This plate closes the underside of a spraying drone's electronics well and ties four landing legs to the frame; 200 are needed a year. From the centre, the frame's beams have their outer faces at 126 mm on six sides, and M5 bolts cross them at 134 mm radius, at 30 degrees and every 60 degrees on. Each leg shares a bolt at (±116, ±67) and has another M5 at (±78, ±67); it leans 15.5 degrees and pulls with up to about 170 N. Three 2.9 mm wall screws lie at 118.7 mm radius, at 12, 132 and 252 degrees. M3 posts stand at (±62, ±32), and press-in 4.2 mm standoffs at (±47, ±37). Grommets need 20 mm at (0, -86) and 14 mm at (±11, 100), and aerial sockets 6.5 mm at (±98, -12). Rinsing water must not collect inside.

Every interface is a hole square to one plane, so a flat laser-cut sheet does the whole job without a tool. I choose 5052-H32, 2.5 mm thick, anodised against spray. The leaning legs push sideways as well as up and down, and that part of the load runs in the sheet's own plane, where it is stiff.

The outline is a hexagon 252 mm across flats, so it ends flush with the beams' outer faces and covers the well completely. Its corners lie over the crossing bolts and are rounded to 8 mm; the bolt centres keep 10 mm to the nearest edges. M5 bolts get 5.5 mm holes and the M3 and wall screws 3.4 mm, which takes up the frame's tolerances. The standoff holes stay at 4.2 mm for the press fit. One 3 mm hole at (0, -112) drains the well.

The model, in OpenSCAD:

```openscad
// Lower deck.

$fn = 96;

CLEAR_3 = 3.4;  // clearance holes, ISO 273 medium
CLEAR_5 = 5.5;
BEAM_W = 20;
BEAM_IN = 106;  // from the centre to a beam's inner face
BEAM_MID = BEAM_IN + BEAM_W / 2;
CROSSING = BEAM_MID * tan(30);  // along a beam from its middle, where another beam crosses it
FEED_HOLE = 20;
WALL_SCREW_AT = 25;
LOWER_DECK_T = 2.5;
LOWER_DECK_FLAT = 126;
CORNER_R = 8;
STANDOFF_D = 4.2;
// pump, sensor and antenna leads
DECK_PORT = [0, -86];
// battery leads, whose lugs pass the bare holes
BATTERY_PORTS = [[11, 100], [-11, 100]];
BATTERY_PORT_D = 14;
// the sealed well's only opening: it drains, and lets the barometer breathe
WELL_DRAIN = [0, -112];
WELL_DRAIN_D = 3;
WHIPS = [[98, -12], [-98, -12]];
SMA_HOLE = 6.5;
POWER_BOARD_HOLES = [94, 74];
SHELF_POSTS = [124, 64];
LEG_FOOT_X = 38;

function polar(r, angle) = [r * cos(angle), r * sin(angle)];
function grid(size) = [for (x = [1, -1], y = [1, -1]) [x * size[0] / 2, y * size[1] / 2]];

CROSSINGS = [for (k = [0:5]) polar(BEAM_MID / cos(30), 30 + 60 * k)];
LEG_FEET = grid([2 * (BEAM_MID - LEG_FOOT_X), 2 * CROSSING]);

// A hexagon with its corners over the beams' crossings.
module hexagon(flat, r) {
    offset(r = r)
        rotate(30)
            circle(r = (flat - r) / cos(30), $fn = 6);
}

module holes(d, points) {
    for (p = points)
        translate(p)
            circle(d = d);
}

linear_extrude(LOWER_DECK_T)
    difference() {
        hexagon(LOWER_DECK_FLAT, CORNER_R);
        holes(CLEAR_5, concat(CROSSINGS, LEG_FEET));
        // wall screws, on every other beam
        for (angle = [30, 150, 270])
            rotate(angle)
                holes(CLEAR_3, [[-WALL_SCREW_AT, BEAM_MID]]);
        holes(CLEAR_3, grid(SHELF_POSTS));
        holes(STANDOFF_D, grid(POWER_BOARD_HOLES));
        holes(FEED_HOLE, [DECK_PORT]);
        holes(BATTERY_PORT_D, BATTERY_PORTS);
        holes(SMA_HOLE, WHIPS);
        holes(WELL_DRAIN_D, [WELL_DRAIN]);
    }
```
